A tiny analogue camera needs a holder that keeps lens and infrared filter square over its image sensor, lets the lens be focused once, and admits light only through the lens. Heights count from the sensor board's front face, on the optical axis. The sensor needs a room 6.6 mm across and 1.2 mm high. The filter is a glass disc 6 mm across and 0.3 mm thick. The lens has an M7 x 0.35 thread that starts at 3.3 mm, and a wider ring from 5.8 mm, when in focus. The board is 0.8 mm thick, with 1.3 mm holes at (0, 4.7) and (3.7, -3.7) mm; a second board lies 2.6 mm behind the datum face and must keep that distance at the top. Glue holds the holder on the board, the filter in the holder and, once focused, the lens in its thread. The product is dropped often, and 100,000 of these holders are made a year.

One round ABS moulding, 8.8 mm across and 5.5 mm high, does all three jobs. It ends 0.3 mm short of the lens ring, which leaves travel for focusing.

- **Sensor room:** a chamber 6.6 mm across and 1.2 mm high, open to the board.
- **Filter:** a 1 mm floor over the chamber has a 4.4 mm opening. The 6 mm disc rests on the 0.8 mm wide land around it, which also blocks stray light.
- **Lens:** an M7 x 0.35 thread, 2.8 mm deep. So fine a thread would need an unscrewing core, so the bore is moulded at tapping size, 6.65 mm, and the thread is cut in a jig. The model shows the finished thread as a plain 7 mm bore, which the mould must not copy.
- **Location:** two 1.2 mm pegs on small lugs enter the board's holes. Being alike, they also enter when swapped by half a turn, but the moulding then lies 3.8 mm off the axis and its wall lands on the sensor. So the long peg must go into the hole at (0, 4.7) mm. The upper peg is 2.6 mm long, so it passes through and rests on the second board, which keeps the two apart.

The model, in FreeCAD:

```python
"""Lens seat. Carries filter and lens over the sensor."""

import math
import FreeCAD as App
import Part
from FreeCAD import Vector

DRAFT = 0.6  # degrees, on deep moulded walls
WALL = 1
PLAY = 0.1  # here only a margin, which picks out the pegs' ends for the chamfer
BOARD_T = 0.8
SENSOR_Z, VIDEO_Z = 0.1, -2.5  # backs of the sensor board and the second board, from the camera's own origin; only their distance counts here
LENS_THREAD, LENS_PITCH = 7, 0.35
LENS_TAP_L = 2.8
LENS_SEAT_D, LENS_SEAT_H, CHAMBER_D, CHAMBER_H, STOP_D = 8.8, 5.5, 6.6, 1.2, 4.4
SEAT_PEGS, SEAT_PEG_D, SEAT_LUG_D = [(0, 4.7), (3.7, -3.7)], 1.2, 2.2


def lean(height, draft=DRAFT):
    """What the draft takes over a height."""
    return height * math.tan(math.radians(draft))


DOWN = Vector(0, 0, -1)

seat = Part.makeCone(LENS_SEAT_D / 2 + lean(LENS_SEAT_H), LENS_SEAT_D / 2, LENS_SEAT_H)
# the upper peg stands on the second board, and spaces the two boards at the top
for (x, y), length in zip(SEAT_PEGS, (SENSOR_Z - VIDEO_Z, BOARD_T)):
    seat = seat.fuse(Part.makeCylinder(SEAT_LUG_D / 2, WALL, Vector(x, y, 0)))
    seat = seat.fuse(Part.makeCylinder(SEAT_PEG_D / 2, length, Vector(x, y, 0), DOWN))
seat = seat.removeSplitter()
seat = seat.makeChamfer(0.15, [e for e in seat.Edges if isinstance(e.Curve, Part.Circle) and e.CenterOfMass.z < -PLAY])

top = Vector(0, 0, LENS_SEAT_H)
sink_r = LENS_THREAD / 2 + 0.2
seat = seat.cut(Part.makeCylinder(STOP_D / 2, LENS_SEAT_H + 2, Vector(0, 0, -1)))
seat = seat.cut(Part.makeCylinder((LENS_THREAD - LENS_PITCH) / 2, LENS_SEAT_H - CHAMBER_H - WALL, top, DOWN))
seat = seat.cut(Part.makeCylinder(LENS_THREAD / 2, LENS_TAP_L, top, DOWN))
seat = seat.cut(Part.makeCone(sink_r, 0, sink_r / math.tan(math.radians(60 / 2)), top, DOWN))
seat = seat.cut(Part.makeCylinder(CHAMBER_D / 2, CHAMBER_H))

result = seat.removeSplitter()
Part.show(result)
```
